Needed: 20,000 a year, one for each end of a servo motor's stator stack. It keeps the coils off the steel and in place while a needle winds them.

Datum is the stack's end face and axis. The stack is 118 mm outside and 77.4 mm in the bore, with twelve parallel-sided teeth 10 mm wide. The slots between them start at 40.6 mm radius, reach 53.3 mm at their middle, and open to the bore through mouths 3.2 mm wide. The needle is 2.2 mm and travels through these mouths. Before winding, a paper liner 0.25 mm thick is pushed through the insulators into each slot, and lies against its walls.

Each coil lies between 41.8 and 50.9 mm radius and builds up 6 mm over whatever it is wound on. The frame's bore is 116 mm at one end. Resin is later cast over everything, to 13 mm height. At one end it leaves a bed for three phase leads, 3 mm thick, which are drawn flat on the coils and run outward across the insulator. Design for 130 °C and for a flame-retardant grade.

The floor copies the stack's end, with the same twelve slots, so that each tooth has a 1.5 mm pad under its coil and the liners slide through. It runs from 39.4 mm radius, just behind the bore, to 56 mm, which stays 2 mm inside the frame.

Two rings keep the coil ends from sliding: one at 39.4 to 40.6 mm, the other at 53.8 to 55.2 mm, outside the slots. The coils top out at 1.5 + 6 = 7.5 mm, so the inner ring rises to 9 mm. The outer ring stops at 7.5 mm, level with the coils, and still backs their full height. At 9 mm it would cut 1.5 mm into the phase leads, which lie from 7.5 to 10.5 mm. It is this low all round, so the insulator fits either end in any of its twelve positions. The inner ring is cut at every slot mouth, 3.2 mm wide at the floor and a little more at the top, so the needle passes.

The outline fits the tighter of the two ends, so one mould serves both. Glass-filled PBT of V0 grade takes the heat and moulds in these thin walls; the rings taper for release.

The model, in FreeCAD:

```python
"""End insulator."""

import math
import FreeCAD as App
import Part
from FreeCAD import Vector


def lean(height, draft):
    return height * math.tan(math.radians(draft))


SLOTS = 12
STATOR_BORE = 77.4
TOOTH_W, SLOT_FLOOR, SLOT_TOP, SLOT_MOUTH = 10, 40.6, 51.5, 3.2
TOOTH_ANGLES = [k * 360 / SLOTS for k in range(SLOTS)]
SLOT_ANGLES = [angle + 180 / SLOTS for angle in TOOTH_ANGLES]
INSULATOR_T, INSULATOR_H, INSULATOR_R, INSULATOR_WALL, INSULATOR_LIP = 1.5, 9, 56, (53.8, 55.2), (39.4, SLOT_FLOOR)
INSULATOR_WALL_H = 7.5  # level with the coils, so that the phase leads lie flat across the outer ring


def turned(shape, angle):
    return shape.rotated(Vector(0, 0, 0), Vector(0, 0, 1), angle)


def blade(length, thickness, low, high, draft):
    """A rib along X, of that thickness at its foot (low), that thins toward its free edge."""
    less = 2 * lean(abs(high - low), draft)

    def outline(length, thickness, z):
        x, y = length / 2, thickness / 2
        return Part.makePolygon([Vector(-x, -y, z), Vector(x, -y, z), Vector(x, y, z), Vector(-x, y, z), Vector(-x, -y, z)])

    return Part.makeLoft([outline(length, thickness, low), outline(length - less, thickness - less, high)], True, True)


def stator_slot(height):
    """One slot about the X axis, between two parallel-sided teeth."""
    half = math.radians(180 / SLOTS)
    side = TOOTH_W / 2

    def on_flank(along):
        return along * math.cos(half) + side * math.sin(half), along * math.sin(half) - side * math.cos(half)

    low, high = on_flank((SLOT_FLOOR - side * math.sin(half)) / math.cos(half)), on_flank(SLOT_TOP)
    corners = [(low[0], -low[1]), (high[0], -high[1]), (SLOT_TOP / math.cos(half), 0), high, low]
    points = [Vector(x, y, 0) for x, y in corners]
    slot = Part.Face(Part.makePolygon(points + points[:1])).extrude(Vector(0, 0, height))
    edges = [e for e in slot.Edges if e.BoundBox.ZLength > height / 2 and abs(e.CenterOfMass.y) > 1]
    return slot.makeFillet(0.6, edges)


def make_end_insulator():
    # the round bodies are turned so that their seams fall in a slot mouth
    plate = Part.makeCylinder(INSULATOR_R, INSULATOR_T).cut(Part.makeCylinder(INSULATOR_LIP[0], INSULATOR_T))
    insulator = turned(plate, SLOT_ANGLES[0])

    slot = stator_slot(INSULATOR_T)
    mouth = Part.makeBox(4, SLOT_MOUTH, INSULATOR_T, Vector(STATOR_BORE / 2 + 1 - 2, -SLOT_MOUTH / 2, 0))
    insulator = insulator.cut([turned(shape, angle) for angle in SLOT_ANGLES for shape in (slot, mouth)])

    base = Vector(0, 0, INSULATOR_T)
    for (inner, outer), high in ((INSULATOR_WALL, INSULATOR_WALL_H), (INSULATOR_LIP, INSULATOR_H)):  # these keep the coils' ends in place
        wall = Part.makeCone(outer, outer - 0.1, high - INSULATOR_T, base)
        wall = wall.cut(Part.makeCone(inner, inner + 0.1, high - INSULATOR_T, base))
        insulator = insulator.fuse(turned(wall, SLOT_ANGLES[0])).removeSplitter()

    gap = blade(3, SLOT_MOUTH + 2 * lean(INSULATOR_H - INSULATOR_T, 1), INSULATOR_H, INSULATOR_T, 1)
    gap.translate(Vector(SLOT_FLOOR - 0.5, 0, 0))
    return insulator.cut([turned(gap, angle) for angle in SLOT_ANGLES]).removeSplitter()


result = make_end_insulator()
Part.show(result)
```
